- Guides the blade of a vertical band saw over the top; the blade drives it at up to 199 rpm.
- Datum: the wheel's middle plane and axis.
- Tyre: a crowned polyurethane ring with a 410 mm bore, 30 mm wide. The blade runs at 416 mm diameter.
- Bearings: two 6304, 52 mm outside and 15 mm wide, with outer faces 22 mm either side of the middle and 14 mm between them. They sit on a fixed axle.
- Room: a blade guard passes the rim 20 mm either side of the middle. The axle's support begins 26 mm behind it.
- Load: two blade runs of 1,300 N each, so 2,600 N on the bearings. Its direction is fixed while the wheel turns.
- Rubber dust, chips and oil mist.
- Yearly need: 400.

A round rim, a bearing hub and light spokes between them suit a sand casting in grey iron at 400 a year. The mould parts in the middle plane, and the windows open out both ways from it.

The rim is turned to 410 x 30 mm, which leaves 5 mm to the guard on each side. It is at least 16 mm thick. The blade presses on it with 1,300/208 = 6.25 N/mm. Between spokes 206 mm apart that gives 6.25 x 206²/12 = 22 N m, or about 17 MPa.

Six spokes join rim and hub. Each is an 8 mm web with a rib 23 mm deep along it, which stiffens it against sideways bending.

The load travels round the outer rings, so a loose fit would let them creep. The bore is therefore 51.98 mm, a press fit. Two circlip grooves, 55 mm across, give the bearings their shoulders 14 mm apart, so the bore is machined straight through. The 70 mm hub is faced to 44 mm, flush with the bearings.

The wheel is painted and balanced.

The part in build123d (millimetres):

```python
"""Upper wheel."""

from functools import cache
from build123d import *

BACK = (1, 0, 0)
LEFT = (0, 1, 0)
UP = (0, 0, 1)
CUT = Mode.SUBTRACT
ON_BASE = (Align.CENTER, Align.CENTER, Align.MIN)
LARGE_STOCK = 4
DRAFT = 1.5
WHEEL_R = 208
TYRE_T = 3
RIM_W = 30
RIM_INSIDE = 187
WHEEL_HUB_D = 70
SPOKES = 6
RIM_R = WHEEL_R - TYRE_T
BORE_GROOVE_W = 2.15
BORE_GROOVE_STEP = 3
UPPER_BEARING, UPPER_HUB_L = (20, 30.2, 52, 15, 7), 44  # 6304-2Z
UPPER_BORE = 51.98
UPPER_GROOVES = (UPPER_BEARING[3] - UPPER_HUB_L / 2, UPPER_HUB_L / 2 - UPPER_BEARING[3] - BORE_GROOVE_W)


def at(point, way=UP, spin=0):
    """The place whose z axis points along way; on an upright face its y axis points up."""
    level = Vector(UP).cross(Vector(way))
    return Plane(point, x_dir=level if level.length > 1e-6 else BACK, z_dir=way).location * Rot(0, 0, spin)


def bosses(d, points, way, length, mode=Mode.ADD):
    with Locations(*[at(point, way) for point in points]):
        Cylinder(d / 2, length, align=ON_BASE, mode=mode)


def holes(d, points, way, depth):
    bosses(d, points, way, depth, CUT)


def outline(plane, corners):
    """A sketch through corners (u, v) or (u, v, radius)."""
    with BuildSketch(plane) as sketch:
        Polygon(*[corner[:2] for corner in corners], align=None)
        for u, v, radius in (corner for corner in corners if len(corner) == 3 and corner[2]):
            fillet(sketch.vertices().sort_by_distance((u, v, 0))[0], radius)
    return sketch.sketch


def sketch_plane(axis, place):
    return {"X": (Plane.YZ.offset(place), BACK), "Y": (Plane.XZ.offset(-place), LEFT), "Z": (Plane.XY.offset(place), UP)}[axis]


def prism(axis, start, end, corners, mode=Mode.ADD):
    """An outline extruded along X (corners are y, z), Y (x, z) or Z (x, y)."""
    plane, way = sketch_plane(axis, start)
    extrude(outline(plane, corners), amount=end - start, dir=way, mode=mode)


def tapered(face, reach, angle, round_end=0):
    """The face extruded along reach, its sides leaning in by angle."""
    body = Solid.extrude(face, reach)
    sides = [side for side in body.faces() if abs(side.normal_at().dot(reach)) < 1e-6]
    body = body.draft(sides, Plane(face.center(), z_dir=reach), angle)
    return body.fillet(round_end, body.faces().sort_by(Axis((0, 0, 0), reach))[-1].edges()) if round_end else body


def turned(corners, mode=Mode.ADD):
    """Corners (radius, z) revolved about z."""
    revolve(outline(Plane.XZ, corners), Axis.Z, mode=mode)


def led_in_bore(d, z0, z1, edge=0.5):
    turned([(0, z0), (d / 2 + edge, z0), (d / 2, z0 + edge), (d / 2, z1 - edge), (d / 2 + edge, z1), (0, z1)], CUT)


def cast_windows(windows, above, below):
    """They open out both ways from the parting, in which their sketch lies."""
    add([tapered(face, Vector(0, 0, reach), -2 * DRAFT) for face in windows.faces() for reach in (above, -below)], mode=CUT)


def spoke_windows(radius, root_half, tip_half, corner, parting=0):
    with BuildSketch(Plane.XY.offset(parting)) as windows:
        Circle(radius)
        with PolarLocations(0, SPOKES, start_angle=90):
            Polygon((0, -root_half), (radius + 2, -tip_half), (radius + 2, tip_half), (0, root_half), align=None, mode=CUT)
        fillet(windows.vertices(), corner)
    cast_windows(windows.sketch, RIM_W / 2, RIM_W / 2)


@cache
def spoke_rib():
    quarter = [(11, 3.5, 0), (6, 3.5, 4), (4, 11.5, 2)]
    half = [(y, -z, radius) for y, z, radius in quarter[::-1]] + quarter
    with BuildPart() as rib:
        prism("X", 28, RIM_INSIDE + 4, half + [(-y, -z, radius) for y, z, radius in half])
    return rib.part


def wheel_casting(hub_front, hub_back, bore):
    """The raw casting with its machining stock, parted in the middle plane z = 0."""
    rim, half, web, hub, cored = RIM_R + LARGE_STOCK, RIM_W / 2 + LARGE_STOCK, 4, WHEEL_HUB_D / 2, bore / 2 - LARGE_STOCK
    front, back = hub_front - LARGE_STOCK, hub_back + LARGE_STOCK
    rib = spoke_rib()
    with BuildPart() as casting:
        turned([(cored, front), (hub, front, 2), (hub + 1, -web, 4), (RIM_INSIDE, -web, 4), (RIM_INSIDE + 2.5, -half), (rim - 0.5, -half), (rim, 0),
                (rim - 0.5, half), (RIM_INSIDE + 2.5, half), (RIM_INSIDE, web, 4), (hub + 1, web, 4), (hub, back, 2), (cored, back)])
        spoke_windows(RIM_INSIDE - 8, 26, 13, 14)
        with PolarLocations(0, SPOKES, start_angle=90):
            add(rib)
    return casting.part


def true_up(rim, half, hub_front, hub_back):
    """Turn a cast wheel's rim, and face its hub."""
    turned([(0, hub_front), (rim / 2, hub_front), (rim / 2, -half), (rim - 0.5, -half), (rim, 0.5 - half), (rim, half - 0.5), (rim - 0.5, half), (rim / 2, half), (rim / 2, hub_back), (0, hub_back)], Mode.INTERSECT)


half, seat = UPPER_HUB_L / 2, UPPER_BEARING[2]
with BuildPart() as wheel:
    add(wheel_casting(-half, half, seat))
    true_up(RIM_R, RIM_W / 2, -half, half)
    led_in_bore(UPPER_BORE, -half, half)  # housing seats 6304
    holes(seat + BORE_GROOVE_STEP, [(0, 0, z) for z in UPPER_GROOVES], UP, BORE_GROOVE_W)  # DIN 472

result = wheel.part
```
